- At the tail of a quadcopter: carries the video antenna and a satellite receiver, and survives being backed into things.
- Datum: frame centre, at bench level; y to the tail, z up.
- It hangs on two round posts, 5 mm across, at (±10, 77), with no screws. Between z = 9.6 and 25.6 the posts are free. Below and above, a cover's clips surround them, 7.1 mm across, with mouths at least 4.3 mm wide that face the centre line.
- The floor is at z = 5; the top plate, z = 33 to 35, ends at y = 80.4.
- Antenna: 4 mm stem, leaning back 20°, clear of the top plate. Its lead comes from the bay in front, low down.
- Receiver: 18 mm square, sky side open.
- Nothing beyond y = 140.
- 2,000 a year, at a low tool cost.

Everything here is held by stretch, so the part is soft: TPU, in one moulding. Each seat is 0.3 mm under the size of what it grips. The eyes have 4.7 mm bores on the posts, the antenna tube 3.7 mm, and the tray is 17.7 mm square.

The eyes fill the free height, z = 9.8 to 25.4, which steadies the overhang. A web joins them, with a gabled opening 12.4 mm wide for the lead. Its thin legs reach the floor through the clips' mouths.

The tube is 17 mm long and leans back 20°. Its bore opens into the gable, and the lead is threaded down it from the top; a slit in front lets the tube spread round the stem. A closed leaning bore would need a slide. Below a 6 mm collar the tube's back is therefore open, and the mould's core reaches in there.

The tray slopes down behind the tube on two rails 2 mm thick. They are meant to fold when the tail hits something. It ends at y = 117.

CAD program (CadQuery, mm):

```python
"""Antenna mount. A gabled web between two eyes carries the slit antenna tube and, on two rails that fold in a tail strike, the satellite receiver's tray."""

import math
import cadquery as cq

SKID_H, STANDOFF_L, STANDOFF_D = 5, 28, 5
Z_FLOOR = SKID_H  # top of the bottom plate, underside of the arms
REAR_POST = (10, 77)


def flip_x(corners):
    return [(-x, y) for x, y in corners]


def pair(*places):
    return [*places, *flip_x(places)]


def whole(half):
    """The right half of an outline and its mirror image."""
    return half + flip_x([c for c in reversed(half) if c[0]])


GUARD_GAP, SEAT_GAP = 0.1, 0.2
LOW_CLIP = (Z_FLOOR + GUARD_GAP, 9.6)
HIGH_CLIP = (25.6, 29.6)
EYE_FOOT = LOW_CLIP[1] + SEAT_GAP
GRIP = 0.3
EYE_BORE, EYE_D, EYE_LEAD, EYE_CONE, EYE_LEG = STANDOFF_D - GRIP, 7.6, 0.4, 0.9, (1, 3.4)
TUBE_TOP, TUBE_LEAN, TUBE_D, TUBE_SLIT, TUBE_L, ANTENNA_D = (0, 89.9, 36), 20, 10.5, 1, 17, 4
TUBE_DEEP, TUBE_COLLAR, TUBE_BACK = 9, 6, 3.1  # below its collar the tube's back is open, for the mould's core
GUSSET = whole([(TUBE_D / 2, -3.6), (8.4, -8.6), (8.4, -TUBE_L)])
LEDGE_Z, GABLE_Z, GABLE_HALF = 22, 19, 6.2
GABLE = whole([(GABLE_HALF, Z_FLOOR), (GABLE_HALF, GABLE_Z - GABLE_HALF), (0, GABLE_Z)])
WEB_REAR, DECK_REAR, DECK_Z = 81, 84.8, 16
GPS_SIZE, GPS_WALL, GPS_WINDOW, TRAY_FRONT, RAIL_T = 18, 1.6, 12, 95.4, 2  # 18 x 18 satellite receiver
LEAN = math.radians(TUBE_LEAN)
TRAY_SIZE, TRAY_H = GPS_SIZE - GRIP + 2 * GPS_WALL, (LEDGE_Z - DECK_Z) * math.cos(LEAN)
TRAY_CORNER = (0, TRAY_FRONT, DECK_Z)
UPRIGHT = cq.Vector(0, -math.sin(LEAN), math.cos(LEAN))  # the vertical, as seen from the leaning tray


def lean(body, origin):
    """Tilt a body that was drawn upright, and set it at its origin."""
    return body.rotate((0, 0, 0), (1, 0, 0), -TUBE_LEAN).translate(origin)


def sweep_upright(block, height):
    """The foot of a block in the tray's frame, extruded along the vertical."""
    foot = block.faces("<Z").wires().val()
    return cq.Workplane(obj=cq.Solid.extrudeLinear(foot, [], UPRIGHT * height))


def socket(bore, depth, lead):
    """A tool for a round seat below z = 0, with a lead-in at its mouth."""
    return (
        cq.Workplane("XZ")
        .polyline([(0, 0), (bore / 2 + lead, 0), (bore / 2, -2 * lead), (bore / 2, -depth), (0, -depth)])
        .close()
        .revolve(360, (0, 0, 0), (0, 1, 0))
    )


def eyes(post, low, high):
    """Two sleeves that are stretched on to a pair of standoffs, with a chamfer round the top."""
    return (
        cq.Workplane("XY", origin=(0, 0, low))
        .pushPoints(pair(post))
        .circle(EYE_D / 2)
        .extrude(high - low)
        .faces(">Z")
        .edges()
        .chamfer(EYE_CONE)
    )


def eye_bores(post, low):
    """Their bores, with a lead-in at the foot."""
    bore = socket(EYE_BORE, STANDOFF_L, EYE_LEAD).rotate((0, 0, 0), (1, 0, 0), 180)
    right, left = [bore.translate((x, y, low)) for x, y in pair(post)]
    return right.union(left)


def tray_block():
    """The tray before it is hollowed, with an upright front."""
    return (
        cq.Workplane("YZ")
        .polyline([(0, 0), (TRAY_SIZE, 0), (TRAY_SIZE, TRAY_H), (-TRAY_H * math.tan(LEAN), TRAY_H)])
        .close()
        .extrude(TRAY_SIZE / 2, both=True)
        .edges("|Z and >Y")
        .fillet(2)
    )


def tray_pocket():
    """The satellite receiver's seat; its front wall and the window in its floor are upright, to leave the mould."""
    floor = cq.Workplane("XY", origin=(0, TRAY_SIZE / 2, GPS_WALL))
    seat = floor.rect(GPS_SIZE - GRIP, GPS_SIZE - GRIP).extrude(TRAY_H).edges("|Z").fillet(0.8)
    window = floor.rect(GPS_WINDOW, GPS_WINDOW).extrude(GPS_WALL).edges("|Z").fillet(2)
    return seat.union(sweep_upright(seat, TRAY_H)).union(sweep_upright(window, -GPS_WALL / math.cos(LEAN)))


def antenna_tube():
    """The tube and the gusset that spreads its foot."""
    tube = cq.Workplane("XY").rect(TUBE_D, TUBE_DEEP).extrude(-TUBE_L).edges("|Z and >Y").fillet(4)
    gusset = (
        cq.Workplane("XZ")
        .polyline(GUSSET)
        .close()
        .extrude(TUBE_DEEP / 2)
        .edges("|Y and (not <Z) and (not >Z)")
        .fillet(2)
    )
    return tube.union(gusset)


def antenna_seat():
    """The tube's bore, the opening in its back and the slit in its front."""
    back = cq.Workplane("XY", origin=(0, TUBE_DEEP / 2, -TUBE_COLLAR)).rect(TUBE_BACK, TUBE_DEEP).extrude(-TUBE_L)
    slit = cq.Workplane("XY", origin=(0, -TUBE_DEEP / 4, 0)).rect(TUBE_SLIT, TUBE_DEEP / 2).extrude(1 - TUBE_L)
    return socket(ANTENNA_D - GRIP, TUBE_L + 6, EYE_LEAD).union(back).union(slit)


post_x, post_y = REAR_POST
web = (
    cq.Workplane("XY", origin=(0, 0, EYE_FOOT))
    .polyline(whole([(0, post_y), (post_x, post_y - 2), (post_x, WEB_REAR), (0, WEB_REAR)]))
    .close()
    .extrude(LEDGE_Z - EYE_FOOT)
)
# legs, which stand in the mouths of the lower clips
legs = (
    cq.Workplane("XY", origin=(0, 0, Z_FLOOR))
    .pushPoints(pair((GABLE_HALF + EYE_LEG[0] / 2, post_y)))
    .rect(*EYE_LEG)
    .extrude(LEDGE_Z - Z_FLOOR)
)
rails = (
    cq.Workplane("XY", origin=(0, 0, DECK_Z))
    .pushPoints(pair((TRAY_SIZE / 2 - RAIL_T / 2, (post_y + TRAY_FRONT) / 2)))
    .rect(RAIL_T, TRAY_FRONT - post_y)
    .extrude(LEDGE_Z - DECK_Z)
)
deck = (
    cq.Workplane("XY", origin=(0, (WEB_REAR + DECK_REAR) / 2, DECK_Z))
    .rect(2 * post_x, DECK_REAR - WEB_REAR)
    .extrude(LEDGE_Z - DECK_Z)
)
gable = cq.Workplane("XZ", origin=(0, post_y, 0)).polyline(GABLE).close().extrude(10, both=True)

mount = (
    eyes(REAR_POST, EYE_FOOT, HIGH_CLIP[0] - SEAT_GAP)
    .union(web)
    .union(legs)
    .union(rails)
    .union(deck)
    .union(lean(antenna_tube(), TUBE_TOP))
    .cut(gable)
    .union(lean(tray_block(), TRAY_CORNER))
    .cut(lean(tray_pocket(), TRAY_CORNER))
    .cut(lean(antenna_seat(), TUBE_TOP))
    .cut(eye_bores(REAR_POST, EYE_FOOT))
)

result = mount
```
